This part forms the top and sides of a 240×93×44 mm rack power strip (20,000 a year, dry rooms), and a bracket may load either end with 250 N lengthwise. From the plan centre and the underside, with the front at y −46.5: connector bodies of 73.4×32.4 and 97.8×32.4 mm and an inlet opening of 20×27.5 mm sit in front at x −80.8, 8.3 and 95.7, and a 32.4×24.6 mm body behind at x −12.3, all at z 21.6, latching behind 1.2 to 1.5 mm of coated wall; the front also needs 3.4 mm holes at x 76 and 115, z 6.6, and a 6 mm hole at x 112.7, z 34.4. M3 screws at x 0 and ±93, y ±38.5 hold a 1.2 mm floor plate, and a flat-head one at y 18, z 9.3 each upturned end; bracket M4s enter at y −14, the lower (z 9.3) threading into that end, the upper (z 34.5) here.

The latches set the sheet: 1.2 mm galvanised steel with 0.1 mm of powder on each face makes 1.4 mm. I fold the top and four walls from one piece, so all connectors share one part and the inside stays open from below.

The openings for the outlet bodies are 0.3 mm larger per side than the bodies, and the coat takes 0.1 mm of that. Lips 12.5 mm wide under the front and rear carry the floor screws. Bare sheet would give an M3 thread only 2.4 turns, so I draw collars that make it 2.4 mm long, nearly five turns. The upper bracket thread gets a collar too.

The end walls have no lips and stop 0.3 mm above the front and rear lips. The long top bends end 1.3 mm short of each end, so a brake punch can pass between the end walls once they are up. The weakest place is the 2.2 mm strip between the front opening at x −80.8 and the front wall's left end, which is not joined to the end wall; next comes the 2.9 mm strip between the two large front openings.

The part in CadQuery (millimetres):

```python
"""Housing."""

import cadquery as cq

LENGTH, DEPTH, HEIGHT = 240, 93, 44
SHEET = 1.2
BEND_R = 1  # the least that galvanised sheet bears
OUTER_R = BEND_R + SHEET
LIP = 12.5  # return flanges under the front and the rear
SEAM = 0.3  # gap at the corners
END_FOOT = 2 * SHEET + SEAM  # the end walls stop above the lips
RELIEF = 1.2  # bend relief at the corners; a punch wide
RELIEF_DROP = OUTER_R + RELIEF
NICK = (1.3, 2.6)  # the long top bends stop short, so that the brake's punch passes between the end walls
AXIS_Z = 21.6  # height of all connectors
TRIPLE_X, QUAD_X, SINGLE_X, INLET_X = -80.8, 8.3, -12.3, 95.7
POWDER = 0.1  # threads, countersinks, earth points and the faces between lips and base plate are masked, and show the zinc
WINDOW_PLAY, WINDOW_R = 0.2 + POWDER, 0.6  # a side
CLIP_HOLE, CLIP_HOLES = 3.4, [(76, 6.6), (115, 6.6)]  # for a cord retainer: x, z
BOND_AT, BOND_HOLE = (112.7, 34.4), 6  # M4 rivet nut for the rack's bonding strap: x, z
BRACKET_UPPER, BRACKET_LOWER, END_SCREW = (-14, 34.5), (-14, 9.3), (18, 9.3)  # y, z in each end wall
BRACKET_THREAD, BRACKET_COLLAR, BRACKET_CLEAR = 4, 1.3, 4.5
SCREW = 3
SCREW_COLLAR = 1.2
SINK, SINK_HOLE = 5.6, 3.9
SCREWS = [(x, y) for x in (-93, 0, 93) for y in (-38.5, 38.5)]
GROOVE = (30, 22.2)
PITCH = 24.4
WALL = 1.2
CUP = (GROOVE[0] + 2 * WALL, GROOVE[1] + 2 * WALL)
INLET_WINDOW = (27.5, 20)


def span(ways):
    return (ways - 1) * PITCH


def window(ways):
    """The cut-out for an outlet unit: along its row, and across it."""
    return span(ways) + CUP[1] + 2 * WINDOW_PLAY, CUP[0] + 2 * WINDOW_PLAY


FRONT_WINDOWS = [(TRIPLE_X, *window(3)), (QUAD_X, *window(4)), (INLET_X, *INLET_WINDOW[::-1])]
REAR_WINDOW = (SINGLE_X, *window(1)[::-1])


def rounded(width, height, radius):
    return cq.Sketch().rect(width, height).vertices().fillet(radius).reset()


def folded(plane, width, length):
    """The top, two walls and their return flanges."""
    section = cq.Workplane(plane, origin=(0, 0, (HEIGHT + SHEET) / 2))
    outside = section.placeSketch(rounded(width, HEIGHT - SHEET, OUTER_R)).extrude(length / 2, both=True)
    inside = section.placeSketch(rounded(width - 2 * SHEET, HEIGHT - 3 * SHEET, BEND_R)).extrude(length / 2, both=True)
    opening = cq.Workplane(plane).rect(width - 2 * LIP, HEIGHT).extrude(length / 2, both=True)
    return outside.cut(inside).cut(opening)


def at_ends(spot):
    """A workplane on each end wall; z points out of the case."""
    return [
        cq.Workplane(cq.Plane(origin=(side * LENGTH / 2, *spot), xDir=(0, 1, 0), normal=(side, 0, 0)))
        for side in (-1, 1)
    ]


housing = folded("YZ", DEPTH, LENGTH)
top_ends = cq.Workplane("XY", origin=(0, 0, HEIGHT)).pushPoints([(-LENGTH / 2, 0), (LENGTH / 2, 0)])
housing = housing.cut(top_ends.box(2 * OUTER_R, DEPTH - 2 * OUTER_R, 2 * OUTER_R))
housing = housing.cut(top_ends.box(2 * NICK[0], DEPTH, 2 * NICK[1]))

# end walls, folded in between the front and the rear
end_folds = folded("XZ", LENGTH, DEPTH - 2 * RELIEF_DROP).cut(cq.Workplane("XY").box(2 * LENGTH, DEPTH, HEIGHT))
housing = housing.union(end_folds)
end_height = HEIGHT - RELIEF_DROP - END_FOOT
for x in (-LENGTH / 2, LENGTH / 2 - SHEET):
    housing = housing.union(
        cq.Workplane("YZ", origin=(x, 0, END_FOOT + end_height / 2))
        .placeSketch(rounded(DEPTH - 2 * (SHEET + SEAM), end_height, BEND_R - SEAM))
        .extrude(SHEET)
    )

# windows and holes
for x, w, h in FRONT_WINDOWS:
    housing = housing.cut(
        cq.Workplane("XZ", origin=(x, -DEPTH / 2, AXIS_Z)).placeSketch(rounded(w, h, WINDOW_R)).extrude(-SHEET)
    )
front = cq.Workplane("XZ", origin=(0, -DEPTH / 2, 0))
housing = housing.cut(front.pushPoints(CLIP_HOLES).circle(CLIP_HOLE / 2).extrude(-SHEET))
housing = housing.cut(front.pushPoints([BOND_AT]).circle(BOND_HOLE / 2).extrude(-SHEET))
housing = housing.cut(
    cq.Workplane("XZ", origin=(SINGLE_X, DEPTH / 2, AXIS_Z))
    .placeSketch(rounded(*REAR_WINDOW[1:], WINDOW_R))
    .extrude(SHEET)
)
for place in at_ends(BRACKET_LOWER):
    housing = housing.copyWorkplane(place).hole(BRACKET_CLEAR, SHEET)
for place in at_ends(END_SCREW):
    housing = housing.copyWorkplane(place).cskHole(SINK_HOLE, SINK, 90, SHEET)

# tapped collars
lips = [cq.Workplane("YX", origin=(x, y, SHEET)) for x, y in SCREWS]
for places, thread, collar in (at_ends(BRACKET_UPPER), BRACKET_THREAD, BRACKET_COLLAR), (lips, SCREW, SCREW_COLLAR):
    for place in places:
        housing = housing.union(place.circle((thread + SHEET) / 2).extrude(-(SHEET + collar)))
        housing = housing.copyWorkplane(place).hole(thread, SHEET + collar)

result = housing
```
